- Upright side member of a low cart's frame, one left and one right; 400 a year.
- Datum: middle of the cart's length, top of the base plate, girder's outer face.
- It stands on the base plate. Cross walls meet it with outer faces 500 mm either way; they are 4 mm thick and rise to 249 mm.
- A cover rim lies at 249 mm, held by M4 screws 340 mm either way and 22 mm inboard.
- A side strip takes M4 screws 478 mm either way, at 138 and 168 mm.
- A drive wheel, 200 x 50 mm, has its axle 16 mm ahead and 67 mm up. Its screws, on a 50 mm circle, are reached from outside. It then moves 10 mm outward, to 9 mm from the datum face, and lifts out.
- Each side has one fan, 331 mm ahead and 77 mm up, bore 57 mm, screws 50 mm apart. It needs air and a screwdriver from outside.
- Bending moment: 1.2 kN m near the middle.

The girder has to carry bending and a cover, yet let a wheel out past its top. I laser-cut it from 4 mm S235 and fold the top inward, 36 mm from the outer face, as a seat for the rim.

The fold is missing for 215 mm either side of the middle, so the wheel can rise. It also stops 10 mm short of each end, where the cross walls need their full height.

A 170 x 100 mm window gives access to the wheel's screws. There the 1.2 kN m gives about 60 MPa in what is left of the upright, far below the steel's 235.

The fan needs a 62 mm square window at one end only. I cut it at both ends, and the holes are symmetrical too, so one part serves left and right when turned round. The M4 holes are drilled and tapped after welding, so that distortion does not shift them.

The part in OpenSCAD (millimetres):

```openscad
// Side girder, drawn as the left one: outer face on x = 0, front toward -y. z = 0 is the ground, so the base plate's top is at z = 33.
// Its top is folded in to carry the cover's rim, except over the wheel and at the ends.

$fn = 96;
eps = 0.01;

WIDTH = 800;
WAIST_Z = 159;
BAND_Z = 213;
DECK_Z = 287;
RIM_T = 5;
WAIST_Y = 500;  // half the girder's length
STRIP_T = 6;
STRIP_SCREW_Y = 478;
STRIP_SCREW_PITCH = 30;
BASE_Z = 25;
BASE_T = 8;
WALL_T = 4;
BULKHEAD_Y = 286;
GIRDER_FLANGE = 36;
GIRDER_TABS = [215, 490];
SHELF_Y = 372;
FAN_Z = 110;
FAN_WINDOW = 62;
RIM_SCREW = [372, 340];
WHEEL_D = 200;
FLOOR = BASE_Z + BASE_T;
RIM_Z = DECK_Z - RIM_T;
GIRDER_X = WIDTH / 2 - STRIP_T;  // outer face
FAN_PLATE_W = SHELF_Y - BULKHEAD_Y - WALL_T;
FAN_Y = SHELF_Y - FAN_PLATE_W / 2;
STRIP_Z = (WAIST_Z + BAND_Z) / 2;
AXLE_Z = WHEEL_D / 2;
ENDS = [-1, 1];  // front, rear

// Quarter circle from +x to +y.
function arc(centre, r, steps = $fn / 4) =
    [for (i = [0:steps]) centre + r * [cos(90 * i / steps), sin(90 * i / steps)]];

function reversed(points) = [for (i = [len(points) - 1:-1:0]) points[i]];

// Section of sheet t thick, bent at an inner radius of t.
module folded(t) {
    bend = [-2 * t, RIM_Z - 2 * t];
    polygon(concat(
        [[-t, FLOOR], [0, FLOOR]],
        arc(bend, 2 * t),
        [[-GIRDER_FLANGE, RIM_Z], [-GIRDER_FLANGE, RIM_Z - t]],
        reversed(arc(bend, t))
    ));
}

module rounded_rectangle(w, h, r) {
    offset(r = r) square([w - 2 * r, h - 2 * r], center = true);
}

// Openings in the wall and the flange, seen along x.
module openings() {
    translate([-GIRDER_TABS[0], RIM_Z - 2 * WALL_T])
        square([2 * GIRDER_TABS[0], 20]);
    for (end = ENDS)
        translate([end * WAIST_Y - (WAIST_Y - GIRDER_TABS[1]), RIM_Z - 2 * WALL_T])
            square([2 * (WAIST_Y - GIRDER_TABS[1]), 20]);
    translate([0, AXLE_Z + 10])
        rounded_rectangle(170, 100, 20);  // the wheel's screws are reached here
    for (end = ENDS)
        translate([end * FAN_Y, FAN_Z])
            rounded_rectangle(FAN_WINDOW, FAN_WINDOW, 3);  // lets the air in, and a driver to the fan's screws
    for (end = ENDS, side = [-1, 1])
        translate([end * STRIP_SCREW_Y, STRIP_Z + side * STRIP_SCREW_PITCH / 2])
            circle(d = 4);
}

difference() {
    rotate([90, 0, 0])
        linear_extrude(height = 2 * WAIST_Y, center = true)
            folded(WALL_T);
    translate([-GIRDER_FLANGE - eps, 0, 0])
        rotate([90, 0, 90])
            linear_extrude(height = GIRDER_FLANGE + 2 * eps)
                openings();
    for (end = ENDS)
        translate([RIM_SCREW[0] - GIRDER_X, end * RIM_SCREW[1], RIM_Z - WALL_T - eps])
            cylinder(d = 4, h = WALL_T + 2 * eps);
}
```
